Two of these carry an 18 kg drone on its skids and are its only springs: together they must take 27 J in a hard landing, at up to 365 N a leg, and come back straight. Seen from the front, with z = 0 on the ground, each hangs on two 4 mm cross pins at x = ±76, z = 329 mm, in forks with 15.2 mm slots, and ends in sockets with 15.2 mm bores that point at skid axes at x = ±325, z = 10, lean 13 degrees from upright and have their floors 15 mm short of those axes. A payload hangs between the legs; 120 a year.

One arch from skid to skid works as a long spring. On pins it passes its bending across the crown from leg to leg, and none of it enters the belly.

The slots and sockets take a 15 mm tube. With a 1.5 mm wall its section modulus is 196 mm³. At 365 N, 249 mm out from the pin, that gives 464 MPa. 7075-T6 yields near 503 MPa; 6061-T6 yields at 276 MPa and would store less than a third of the energy. The margin is thin, so a drop test must confirm it.

The crown is straight for 184 mm, which covers both pins. Each leg then bends 33 degrees at R115 and 44 degrees at R350, all in one plane, and ends straight for its socket. This keeps the space below the crown open for the payload.

The tight bend stretches the outer fibre by 7.5/115 = 6.5%. So the tube is solution-treated and quenched, bent at once while it is still soft, and then aged to T6. The 4.1 mm pin holes lie at mid-height, where bending stress is low.

The model, in FreeCAD:

```python
"""Strut. The middle of its crown is at the origin; it arches down to either side along X."""

import math
import FreeCAD as App
import Part
from FreeCAD import Vector

ARM_Z = 494  # the drone's arm plane above the ground; BELLY is measured from it
BELLY = -153
STRUT_D = 15
STRUT_WALL = 1.5
STRUT_CROWN = 184
STRUT_DROP = 12
STRUT_BENDS = ((33, 115), (44, 350))  # angle, radius
STRUT_Z = ARM_Z + BELLY - STRUT_DROP
SLEEVE_D = 20
SKID_Z = SLEEVE_D / 2
TEE_SEAT = 15
STRUT_SLOPE = sum(angle for angle, _ in STRUT_BENDS)


def sin(degrees):
    return math.sin(math.radians(degrees))


def cos(degrees):
    return math.cos(math.radians(degrees))


def strut_knee():
    """Where the strut's last bend ends: x, and z above the floor."""
    x, z, slope = STRUT_CROWN / 2, STRUT_Z, 0
    for angle, radius in STRUT_BENDS:
        x, z, slope = x + radius * (sin(slope + angle) - sin(slope)), z - radius * (cos(slope) - cos(slope + angle)), slope + angle
    return x, z


STRUT_SHIN = (strut_knee()[1] - SKID_Z) / sin(STRUT_SLOPE) - TEE_SEAT
CLAMP_X = 76
CLAMP_PIN_D = 4

# One side from the crown to the foot, with a point halfway along each bend
end, slope = Vector(STRUT_CROWN / 2, 0, 0), 0
side = [end]
for angle, radius in STRUT_BENDS:
    for turn in (angle / 2, angle / 2):
        end = end + Vector(sin(slope + turn) - sin(slope), 0, cos(slope + turn) - cos(slope)) * radius
        slope += turn
        side.append(end)
side.append(end + Vector(cos(slope), 0, -sin(slope)) * STRUT_SHIN)

# The whole strut, from the foot at -X to the foot at +X
p = [Vector(-v.x, 0, v.z) for v in reversed(side)] + side
path = Part.Wire([
    Part.LineSegment(p[0], p[1]).toShape(),
    Part.Arc(p[1], p[2], p[3]).toShape(),
    Part.Arc(p[3], p[4], p[5]).toShape(),
    Part.LineSegment(p[5], p[6]).toShape(),
    Part.Arc(p[6], p[7], p[8]).toShape(),
    Part.Arc(p[8], p[9], p[10]).toShape(),
    Part.LineSegment(p[10], p[11]).toShape(),
])


def rod(radius):
    """A round bar along the path."""
    profile = Part.Wire([Part.makeCircle(radius, p[0], p[1] - p[0])])
    return path.makePipeShell([profile], True, False)


strut = rod(STRUT_D / 2).cut(rod(STRUT_D / 2 - STRUT_WALL))
for x in (-CLAMP_X, CLAMP_X):
    strut = strut.cut(Part.makeCylinder(CLAMP_PIN_D / 2 + 0.05, 2 * STRUT_D, Vector(x, -STRUT_D, 0), Vector(0, 1, 0)))

result = strut
Part.show(result)
```
